Two joints of a robot each have a servo whose 14 mm shaft carries the wave generator of a strain wave gear. The generator's hub, 25 mm across, has to sit exactly 12 mm in front of the shaft's shoulder, or the gear meshes at the wrong depth. The shoulder is 18 mm across and stands only 0.5 mm proud of the motor's fixed front face. An M5 screw in the shaft's end clamps the hub back towards the shoulder with about 8 kN, and a key takes the torque. Everything turns at up to 5,000 rpm in grease, inside a fixed 50 mm bore. With two per robot, 2,000 are needed a year.

A plain ring between shoulder and hub sets the depth, and its 12 mm length is the only size that matters to the gear. It is turned from free-cutting steel bar, bored and faced, so its ends come out square to the bore.

The bore is 14.5 mm, which slides over the shaft easily; the ends do the locating. The outside is 20 mm, so the ring covers the whole 18 mm shoulder and still lies within the hub's face. It clears the motor's fixed face by the shoulder's 0.5 mm.

Inside the 0.3 mm chamfer, the contact with the shoulder is a ring from 15.1 to 18 mm, 75 mm². The screw's 8 kN gives 106 MPa there, which this steel carries without settling.

The model, in CadQuery:

```python
"""Generator spacer, with its hub end on z = 0 and its shoulder end on z = 12."""

import cadquery as cq

MOTOR_Z = 89.5
GENERATOR_END = 74

# The sizes of the large AC servo
PILOT_H = 3
SHAFT = 14

SHOULDER_Z = MOTOR_Z - PILOT_H - 0.5

spacer = (
    cq.Workplane("XY")
    .circle(20 / 2)
    .circle((SHAFT + 0.5) / 2)
    .extrude(SHOULDER_Z - GENERATOR_END)
    .edges("%CIRCLE")
    .chamfer(0.3)
)

result = spacer
```
